Design the sliding bar that sets the thigh length of a load exoskeleton. All heights are above the knee pin.

- Below, it lies in a pocket of the knee piece, 31.95 mm wide, from 40 to 106 mm. A rib 10.6 mm wide stands 3.3 mm up from the pocket's floor. M6 screws come through the rib at 77 and 90 mm, and M5 screws from the front at 47 and 98 mm.
- A thigh cuff is held by M6 screws from the other side, at 67 and 101 mm.
- Above, it slides in a tube with a 13.05 × 32.1 mm bore. The tube's mouth is at 148 mm and its 8 mm locking pin at 158 mm, at the middle of five settings 15 mm apart.
- At the shortest setting the tube is blocked above 226 mm.
- Every step bends it sideways, across its thin direction, with 155 N m at the mouth.
- 60 a year; keep it light.

The bore fixes the bar near 12.7 × 31.75 mm, and the bending acts across the 12.7. At a locking hole by the tube's mouth, 155 N m give 155,000 × 6.35 / 3,590 = 274 MPa. As this returns at every step, 7075 would tire, so the bar is sawn from pre-hardened 42CrMo4 and zinc-plated.

A flute 11.1 mm wide and 3.2 mm deep runs along both faces. It sinks the holes to half the thickness: the nominal stress at a hole's edge is 137 MPa, against 245 in a plain bar. It also takes the knee piece's rib, so the M6 screws clamp solid metal.

The bar is 185 mm long, from 40 to 225 mm, and keeps 47 mm in the tube at the longest setting. Five 8.2 mm holes give the settings. A notch 19 mm wide lightens the upper tip, where the moment runs out, and ends 4 mm short of the first hole. At the longest setting 155 × 19 / 47 = 63 N m are left where the notch reaches its full width, and give 63,000 × 6.35 / 2,170 = 184 MPa; nowhere beside the notch is it more than 200.

The part in build123d (millimetres):

```python
"""Thigh slider; z = 0 lies 352 above the knee pin. Of steel: one leg's 155 N m bend it with 274 MPa. A flute in each face sinks the holes to half the thickness, where their edges bear less than that.
A notch lightens the tip, where the moment runs out."""

import math
from collections import namedtuple
from build123d import *

X = Vector(1, 0, 0)
Y = Vector(0, 1, 0)
PITCH = {3: 0.5, 4: 0.7, 5: 0.8, 6: 1, 7: 0.75, 8: 1.25}
BAR_W, BAR_D = 12.7, 31.75
THIGH = 352
STEM_FOOT = 40
THIGH_SLIDER = (STEM_FOOT - THIGH, -127)
SLIDER_FLUTE = (11.113, 3.175)
SLIDER_NOTCH = (19.05, 19)  # its width, and how deep its centre lies
STEP, LOCK_Z, LOCK_HOLE = 15, -194, 8.2
STEM_SCREWS, STEM_FRONT_SCREWS = (77, 90), (47, 98)
CUFF_Z = -268
CUFF_SCREWS = (-17, 17)


def corner(a, b, c):
    """The rounding of corner b = (x, y, radius): its start, middle and end, and the angle that it turns."""
    p, r = Vector(*b[:2]), b[2] if len(b) > 2 else 0
    u, v = (p - Vector(*a[:2])).normalized(), (Vector(*c[:2]) - p).normalized()
    turn = math.atan2(u.cross(v).Z, u.dot(v))
    back = r * abs(math.tan(turn / 2))
    middle = p + (v - u).normalized() * (r / math.cos(turn / 2) - r) if r else p
    return p - u * back, middle, p + v * back, math.degrees(turn)


def joined(bends, plane):
    edges = []
    for (start, middle, end, *_), following in zip(bends, bends[1:] + bends[:1]):
        if (end - start).length > 1e-6:
            edges.append(Edge.make_three_point_arc(start, middle, end))
        if (following[0] - end).length > 1e-6:
            edges.append(Edge.make_line(end, following[0]))
    face = Face(Wire(edges))
    return plane * (face if face.normal_at().Z > 0 else -face)


def outline(points, plane=Plane.XY):
    """A face through corners (x, y) or (x, y, radius)."""
    return joined([corner(points[k - 1], p, points[(k + 1) % len(points)]) for k, p in enumerate(points)], plane)


def oblong(x0, y0, x1, y1, r=0):
    return [(x0, y0, r), (x1, y0, r), (x1, y1, r), (x0, y1, r)]


def half_section(profile):
    """The face to revolve about z, from points (radius, z)."""
    return outline(profile, Plane.XZ)


Drilling = namedtuple("Drilling", "kind at along d depth blind mouth")


def drilled(at, along, d, depth, blind=False, mouth=0):
    return Drilling("drill", Vector(at), along, d, depth, blind, mouth)


def tapped(at, along, d, depth, blind=False):
    return Drilling("tap", Vector(at), along, d, depth, blind, 0)


def hole_shapes(holes):
    """What the holes take away. A blind thread is drilled three pitches deeper."""
    shapes = []
    for h in holes:
        r, start = h.d / 2, -0.5
        profile = [(0, start), (r + h.mouth, start)] + ([(r + h.mouth, 0), (r, h.mouth)] if h.mouth else []) + [(r, h.depth)]
        if h.blind and h.kind == "tap":
            core = (h.d - PITCH[h.d]) / 2
            profile += [(core, h.depth), (core, h.depth + 3 * PITCH[h.d])]
        profile.append((0, profile[-1][1] + 0.6 * profile[-1][0] * h.blind))
        shapes.append(Plane(h.at, z_dir=h.along) * Solid.revolve(half_section(profile), 360, Axis.Z))
    return shapes


Section = namedtuple("Section", "w h wall r")
SLIDER = Section(BAR_W, BAR_D, 0, 0.5)


def sawn(section, ends, holes):
    """A drilled length of tube or bar along z."""
    with BuildPart() as piece:
        with BuildSketch(Plane.XY.offset(ends[0])):
            RectangleRounded(section.w, section.h, section.r)
            if section.wall:
                x, y = section.w / 2 - section.wall, section.h / 2 - section.wall
                add(outline(oblong(-x, -y, x, y, max(section.r - section.wall, 0))), mode=Mode.SUBTRACT)
        extrude(amount=ends[1] - ends[0])
        add(hole_shapes(holes), mode=Mode.SUBTRACT)
    return piece.part


THIGH_SLIDER_CUT = SLIDER, THIGH_SLIDER, [*(drilled((-BAR_W / 2, 0, LOCK_Z + k * STEP), X, LOCK_HOLE, BAR_W) for k in range(-2, 3)),
                                          *(tapped((-BAR_W / 2, 0, z), X, 6, BAR_W) for z in [z - THIGH for z in STEM_SCREWS] + [CUFF_Z + z for z in CUFF_SCREWS]),
                                          *(tapped((0, -BAR_D / 2, z - THIGH), Y, 5, 9.5, True) for z in STEM_FRONT_SCREWS)]

width, depth = SLIDER_FLUTE
notch, reach = SLIDER_NOTCH
with BuildPart() as slider:
    add(sawn(*THIGH_SLIDER_CUT))
    with BuildSketch(), GridLocations(BAR_W, 0, 2, 1):
        Rectangle(2 * depth, width)
    extrude(amount=-THIGH, mode=Mode.SUBTRACT)
    with BuildSketch(Plane.YZ), Locations((0, THIGH_SLIDER[1])):
        SlotCenterToCenter(2 * reach, notch, rotation=90)
    extrude(amount=BAR_W, both=True, mode=Mode.SUBTRACT)

result = slider.part
```
